Opening this hand valve takes 92 turns, so its knob needs something to crank it by.

The knob is black aluminium, 73 mm across. In its flat outer face is an M6 thread, 12 mm deep, parallel to the knob's axis and 23.8 mm from it. Your part fits there and stands straight out. Two or three fingers hold it, and it has to slip round easily in them. Cranking takes about 25 N, and some people will push right at the end. Nothing else is near it. Laboratory air, sometimes gloves, wiped down with solvent. One to a valve, 40 a year.

Fingers want a smooth, round grip, and a fixed pin that slips in the hand needs no moving part. I turn it in one piece from 12 mm 304 bar, which stands solvent and needs no coating. The grip is 58 mm long, room for three gloved fingers, and its end is rounded to 2 mm.

The foot is an M6 thread 10 mm long, so it can't bottom in the 12 mm hole. A relief 2 mm long and 4.5 mm across lets the 12 mm shoulder pull down flat on the knob.

That relief is the weakest section. Leaving out the shoulder's help, 25 N at the very end acts 60 mm from the relief's far side and gives 25 × 60/(π × 4.5³/32) = 168 MPa, still under the yield of 304 at about 200. In the middle of the grip it is about half that. A much harder push at the tip relies on the shoulder, so the pin must be screwed in tight. It must stay so too: whenever the knob turns clockwise, the drag of the fingers tends to unscrew the pin. So it goes in with medium threadlocker, and as the smooth grip has no flats for a spanner, it is tightened with soft-jawed pliers.

CAD program (build123d, mm):

```python
"""Crank pin."""

from functools import cache
from math import copysign
from build123d import *

PITCH = {2: 0.4, 3: 0.5, 4: 0.7, 5: 0.8, 6: 1, 8: 1.25, 12: 1.75, 16: 2}
ADD = Mode.ADD
HERE = Location()


def outline(points, plane=Plane.XY):
    """A sketch through (u, v) corners; (u, v, r) is rounded, and (u, v, -c) chamfered."""
    with BuildSketch(plane) as sketch:
        Polygon(*[point[:2] for point in points], align=None)
        for u, v, *size in points:
            if size and size[0]:
                (fillet if size[0] > 0 else chamfer)(sketch.vertices().sort_by_distance((u, v, 0))[0], abs(size[0]))
    return sketch.sketch


def turn(profile, place=HERE, mode=ADD):
    """Revolves (r, z) points about a place's z axis."""
    revolve(place * outline(profile, Plane.XZ), axis=Axis.Z.located(place), mode=mode)


def stud(d, shoulder, tip):
    """The profile of a threaded end, from its relief at the shoulder to the axis."""
    root, start = d / 2 - 0.75 * PITCH[d], shoulder + copysign(2 * PITCH[d], tip - shoulder)
    return [(root, shoulder), (root, start), (d / 2, start), (d / 2, tip, -0.75 * PITCH[d]), (0, tip)]


@cache
def make_crank_pin():
    with BuildPart() as pin:
        turn([(0, 58), (6, 58, 2), (6, 0)] + stud(6, 0, -10))
    return pin.part


result = make_crank_pin()
```
